- One of two equal halves that enclose a choke coil and keep its field away from sensitive amplifiers.
- Electrical duty: 16 turns, 3 A DC with peaks of 3.4 A, 52 kHz. The closed pair must give 90 µH or more and stay under 0.3 T.
- Datum: the half's axis and its flat outer face; height is measured from that face.
- Coil spool, shared by both halves: 25.9 mm in diameter, 13.6 mm high, with a bore of 14 mm.
- Centring: a plastic spigot on the axis, 5.3 mm across at its foot and 5 mm at its tip. The halves are glued on it.
- Wire ends: 1 mm thick, leaving on two opposite sides 4.8 mm above the outer face of the lower half, then turning down 18 mm from the axis.
- Room: 34 mm in diameter.
- 4,000 halves a year.

At 52 kHz the core has to be ferrite, pressed along its axis and fired. Every recess opens along that axis, so the punches can withdraw.

The post is 13.5 mm across, to enter the spool, with a 5.5 mm bore for the spigot. That leaves 119 mm². Without an air gap, 3 A through 16 turns would saturate it. The rim is ground flat at 10 mm and the post to 9.8 mm, so two equal halves make a 0.4 mm gap. Inductance is then µ0 x 16² x 119 mm² / 0.4 mm = 96 µH, and the post reaches 0.17 T at 3.4 A.

The floor is 3 mm thick: round the post's edge it offers π x 13.5 x 3 = 127 mm², a little more than the post. The room inside is 26.5 mm across and 7 mm deep, which gives the spool 0.4 mm of height to spare in the pair. The outside is 32 mm. Two notches, 4.5 mm wide and through the full height, let the wires out.

CAD program (build123d, mm):

```python
"""Pot core."""

from build123d import *

POT_D, POT_H, POT_BORE, POT_SLOT, POT_NOTCH = 32, 10, 5.5, 4.5, 3.5
POT_ROOM, POT_POST, POT_FLOOR, POT_GAP = 26.5, 13.5, 3, 0.4

with BuildPart() as part:
    with BuildSketch(Plane.XZ):
        post = POT_H - POT_GAP / 2
        Polygon((POT_BORE / 2, 0), (POT_D / 2 - 0.5, 0), (POT_D / 2, 0.5), (POT_D / 2, POT_H), (POT_ROOM / 2, POT_H), (POT_ROOM / 2, POT_FLOOR),
                (POT_POST / 2, POT_FLOOR), (POT_POST / 2, post), (POT_BORE / 2, post), align=None)
    revolve(axis=Axis.Z)
    with BuildSketch(), Locations((0, POT_D / 2), (0, -POT_D / 2)):
        RectangleRounded(POT_SLOT, 2 * POT_NOTCH + 2, 2)
    extrude(amount=POT_H, mode=Mode.SUBTRACT)

result = part.part
```
